Design the front left corner of a spraying drone's frame, which joins a side rail to a cross tube and carries a folding rotor arm. Measure from the crossing of the two tubes' centre lines: the rail (26 x 51 mm inside) starts 59 mm aft and the cross tube (36 x 51 mm inside) 59 mm inboard; both are bonded and take M5 screws from above, 15 and 37 mm from their ends, and a leg is screwed on from below at the cross tube's pair. The arm turns on a 10 mm bolt through a point 29.5 mm aft, 37 mm outboard and 4 mm below, along the direction aft 0.32, inboard 0.06, up 0.94. Open, the arm points forward 0.46, outboard 0.86, up 0.21; its root is 66 mm wide along the bolt and butts 22 mm out from it. To fold, it swings aft through 120 degrees about the bolt. A latch lever's M6 bolt stands 6 mm out along the arm and 79 mm toward the nose from the pivot. A 14 mm cable passes from the rail into the arm, 35 mm noseward of the pivot, and thinner leads pass from rail to cross tube. The arm lifts with 325 N at 760 mm. Yearly need: 20,000, for outdoor use.

The arm twists and bends this corner at once, and cables must cross it. A closed hollow box does both jobs. Its cavity needs a sand core, so I choose A356, gravity die-cast, with the core leaving through both spigots and the cable window.

Walls are 4.5 mm, and the wall behind the hinge is 8 mm. The spigots are closed tubes with 3.5 mm sides and 6 mm top and bottom, thickened inside at the screws so that M5 threads find enough metal.

The load is 325 N x 0.76 m = 247 N m. Two jaws, each 6 mm thick and 72 mm apart between centres, turn it into 3.4 kN. If the pivot bolt alone carried that, it would press on its hole with 3,400 / (10 x 6) = 57 MPa. The jaws are cast with 1 mm of stock on each face and milled, with a lead-in for the arm, and the pivot is reamed through both in line.

CAD program (CadQuery, mm):

```python
"""Corner front left. A closed hollow casting, in one with the clevis of its arm.
x runs aft along the rail, y inboard along the cross tube, z up and square to both; their centre lines cross at (-345, -215, 0)."""

from math import dist, radians, tan
import cadquery as cq

SIDES = (-1, 1)
CAST_DRAFT = 1.0
FRAME_SLOPE, FRAME_Z = 11, 536
BOX_H, BOX_WALL = 55, 2
BOX_TOP = BOX_H / 2
RAIL_W, RAIL_Y, CROSS_W = 30, 215, 40  # widths
RAIL_END = -286
CROSS_X, CROSS_END = -345, 156
SPIGOT, SPIGOT_PLAY, SPIGOT_HOLES = 46, 0.15, (15, 37)  # the play is the epoxy's bond line
SPIGOT_WALL, SPIGOT_FLANGE, SPIGOT_BOSS = 3.5, 6, 9
CORNER_WALL, CORNER_DRAFT, CORE_PRINT = 4.5, 1.5, 14
CORNER_PLAN = [(-286, -231), (-286, -199), (-324, -156), (-366, -156), (-384, -184), (-384, -231)]
CLEVIS_PLAN = [(-286, -300), (-286, -204), (-329, -160), (-366, -160), (-402, -183), (-425, -222), (-425, -300)]
ARM = dict(pivot=(-309, -252, 472), heading=240, rise=7, cant=5)
TUBE_Y = 35
SEAT, JAW_IN, JAW_OUT, BACK_IN, BACK_WALL, JAW_Y, JAW_LEAD = 22, 33, 39, -16, 8, (-13, 92), 0.8  # the corner's clevis
WINDOW = (30, 32, 12)  # for the arm cable
PIVOT_D = 10
HANDLE_PIN = (6, 80)
THROW = 0.8
HANDLE_BOLT = (HANDLE_PIN[0], HANDLE_PIN[1] - THROW)
SPIGOT_H, JAW_STOCK = BOX_TOP - BOX_WALL, 1


def pos(x, y, z=0):
    return cq.Location((x, y, z))


def turn(axis, angle):
    return cq.Location((0, 0, 0), axis, angle)


def put(part, at):
    return cq.Workplane(obj=part.val().moved(at))


def spun(points):
    """Revolves a half section (r, z) about z."""
    return cq.Workplane("XZ").polyline(points).close().revolve(360, (0, 0, 0), (0, 1, 0))


def convex(facets):
    """A convex skin, bounded by facets (point, outward normal)."""
    core = cq.Workplane("XY").box(3000, 3000, 3000)
    for point, normal in facets:
        core = core.cut(cq.Solid.makeCylinder(5000, 5000, cq.Vector(point), cq.Vector(normal)))
    return core


def upright(plan, draft):
    """Facets round an anticlockwise plan, which lean in above and below z = 0."""
    return [((*a, 0), (b[1] - a[1], a[0] - b[0], s * dist(a, b) * tan(radians(draft)))) for a, b in zip(plan, plan[1:] + plan[:1]) for s in SIDES]


def spot(at, x=0, y=0, z=0):
    return cq.Vector((at * pos(x, y, z)).toTuple()[0])


def placed(at, facets):
    return [(spot(at, *point), spot(at, *normal) - spot(at)) for point, normal in facets]


def within(facets, wall):
    return [(cq.Vector(point) - cq.Vector(normal).normalized() * wall, normal) for point, normal in facets]


def passage(w, h, r, x0, x1, mouth0, mouth1, draft):
    """A rounded passage along x, with a bell mouth from mouth0 to mouth1."""
    length = mouth1 - mouth0
    grow = length * tan(radians(draft))
    small = cq.Sketch().rect(w, h).vertices().fillet(r)
    large = cq.Sketch().rect(w + 2 * grow, h + 2 * grow).vertices().fillet(r + grow)
    mouth = (
        cq.Workplane("YZ", origin=(mouth0, 0, 0))
        .placeSketch(small, large.moved(cq.Location((0, 0, length))))
        .loft(ruled=True)
    )
    return (
        cq.Workplane("YZ", origin=(x0, 0, 0))
        .rect(w, h)
        .extrude(x1 - x0)
        .edges("|X")
        .fillet(r)
        .union(mouth)
    )


def drilled(d, depth):
    """A drilled hole along -z; depth is to the drill's point."""
    return spun([(0, 0), (d / 2, 0), (d / 2, 0.3 * d - depth), (0, -depth)])


# Origin on the pivot, x along the open arm, y toward the latch; the arm folds clockwise about z.
OVER = turn((1, 0, 0), 180)
clevis = (
    turn((0, 1, 0), FRAME_SLOPE)
    * pos(0, 0, -FRAME_Z)
    * pos(*ARM["pivot"])
    * turn((0, 0, 1), ARM["heading"])
    * turn((0, 1, 0), -ARM["rise"])
    * turn((1, 0, 0), -ARM["cant"])
    * OVER
)

frame_bolts = [pos(CROSS_X, k - CROSS_END, BOX_TOP) for k in SPIGOT_HOLES]
rail_screws = [pos(RAIL_END + k, -RAIL_Y, BOX_TOP) for k in SPIGOT_HOLES]
screws = frame_bolts + rail_screws + [top * pos(0, 0, -BOX_H) * OVER for top in frame_bolts]

# Place (x along the tube) and half width of the two closed spigots that are bonded into the tubes.
spigots = [
    (pos(RAIL_END, -RAIL_Y), RAIL_W / 2 - BOX_WALL - SPIGOT_PLAY),
    (pos(CROSS_X, -CROSS_END) * turn((0, 0, 1), 90), CROSS_W / 2 - BOX_WALL - SPIGOT_PLAY),
]

# The elbow between the tubes, and the head that flares from it to the jaws; both end at the clevis's back wall.
elbow = upright(CORNER_PLAN, CORNER_DRAFT) + [((0, 0, s * BOX_TOP), (0, 0, s)) for s in SIDES]
head = [((0, y, 0), (0, s, 0)) for s, y in zip(SIDES, JAW_Y)]
head += [((BACK_IN - BACK_WALL, 0, s * (JAW_OUT + JAW_STOCK)), (-slope, 0, s)) for s in SIDES for slope in (0, 0.7)]
leg = [((0, -CROSS_END - 16, BOX_TOP), (0, 1, lean)) for lean in (-0.4, 0.03)]  # clears the leg's socket
head = placed(clevis, head) + upright(CLEVIS_PLAN, CORNER_DRAFT) + leg


def corner_room():
    """The sand core of a left corner, which comes out at both spigots and at the cable window"""
    back = placed(clevis, [((BACK_IN - BACK_WALL, 0, 0), (1, 0, 0))])
    room = convex(within(elbow, CORNER_WALL) + back).union(convex(within(head, CORNER_WALL) + back))
    for at, half in spigots:
        bore = passage(
            2 * (half - SPIGOT_WALL), 2 * (SPIGOT_H - SPIGOT_FLANGE), 3,
            -12, SPIGOT + CORE_PRINT, SPIGOT - 3, SPIGOT + 1, 30,
        )
        room = room.union(put(bore, at))
    z0, z1 = -BOX_WALL - SPIGOT_BOSS, -BOX_WALL
    boss = spun([(0, z0), (5.5, z0), (5.5 + SPIGOT_BOSS * tan(radians(30)), z1), (0, z1)])
    for top in screws:
        room = room.cut(put(boss, top))
    window = passage(*WINDOW, BACK_IN - BACK_WALL - 1, BACK_IN + 1, BACK_IN - 3, BACK_IN + 1, 40)
    return room.union(put(window, clevis * pos(0, TUBE_Y)))


def corner_skin():
    jaws = (
        cq.Workplane("XY", origin=(0, 0, JAW_IN - JAW_STOCK))
        .polyline([(BACK_IN - 2, JAW_Y[0]), (SEAT, JAW_Y[0]), (SEAT, JAW_Y[1]), (BACK_IN - 2, JAW_Y[1])])
        .close()
        .extrude(JAW_OUT - JAW_IN + 2 * JAW_STOCK)
    )
    jaws = jaws.edges("|Z").edges(">X").edges("<Y").fillet(16)
    jaws = jaws.edges("|Z").edges(">X").edges(">Y").fillet(14)
    skin = put(jaws, clevis).union(put(jaws.mirror("XY"), clevis))
    skin = skin.intersect(convex(upright(CLEVIS_PLAN, CORNER_DRAFT)))

    back = placed(clevis, [((BACK_IN, 0, 0), (1, 0, 0)), ((BACK_IN, -8.5, 0), (5, -3, 0))])  # the bevel clears the folded root
    skin = skin.union(convex(elbow + back)).union(convex(head + back))

    for at, half in spigots:
        edge, low = half - SPIGOT_H * tan(radians(CAST_DRAFT)), 2 * SPIGOT_PLAY - SPIGOT_H
        spigot = (
            cq.Workplane("YZ", origin=(-6, 0, 0))
            .polyline([(-half, 0), (-edge, low), (edge, low), (half, 0), (edge, SPIGOT_H), (-edge, SPIGOT_H)])
            .close()
            .extrude(SPIGOT + 6)
            .edges("|X")
            .edges("<Z or >Z")
            .fillet(1)
        )
        for s in SIDES:  # lead-in and draft
            spigot = spigot.cut(
                cq.Workplane("XZ")
                .polyline([(SPIGOT - 3, s * SPIGOT_H), (SPIGOT, s * SPIGOT_H), (SPIGOT, 0), (SPIGOT - 0.6, s * (SPIGOT_H - 1.2))])
                .close()
                .extrude(30, both=True)
            )
        skin = skin.union(put(spigot, at))
    return skin


corner = corner_skin().cut(corner_room())

# milled faces of the jaws, with a lead-in
mill = cq.Workplane("XZ", origin=(0, JAW_Y[1] + 1, 0))
mill_length = JAW_Y[1] - JAW_Y[0] + 2
inside = (
    mill.polyline([
        (BACK_IN, 20),
        (BACK_IN, JAW_IN),
        (SEAT - JAW_LEAD, JAW_IN),
        (SEAT + 1, JAW_IN + JAW_LEAD + 1),
        (SEAT + 1, 20),
    ])
    .close()
    .extrude(mill_length)
    .edges("|Y")
    .edges("<X")
    .edges(">Z")
    .fillet(JAW_STOCK)
)
outside = (
    cq.Workplane("XZ", origin=(0, JAW_Y[1] + 1, 0))
    .moveTo((BACK_IN + SEAT + 4) / 2, JAW_OUT + 2)
    .rect(SEAT - BACK_IN + 2, 4)
    .extrude(mill_length)
    .edges("|Y")
    .fillet(JAW_STOCK)
)
for face in (inside, outside):
    corner = corner.cut(put(face, clevis)).cut(put(face.mirror("XY"), clevis))

corner = corner.cut(put(drilled(PIVOT_D, 2 * JAW_OUT + 5), clevis * pos(0, 0, JAW_OUT)))
corner = corner.cut(put(drilled(6.1, 2 * JAW_OUT + 4), clevis * pos(*HANDLE_BOLT, JAW_OUT)))

# M5, tapped 14 deep
tapped = spun([(0, 0), (2.5, 0), (2.5, -14), (2.1, -14), (2.1, 0.6 * 2.1 - 17), (0, -17)])
for top in screws:
    corner = corner.cut(put(tapped, top))

result = corner
```
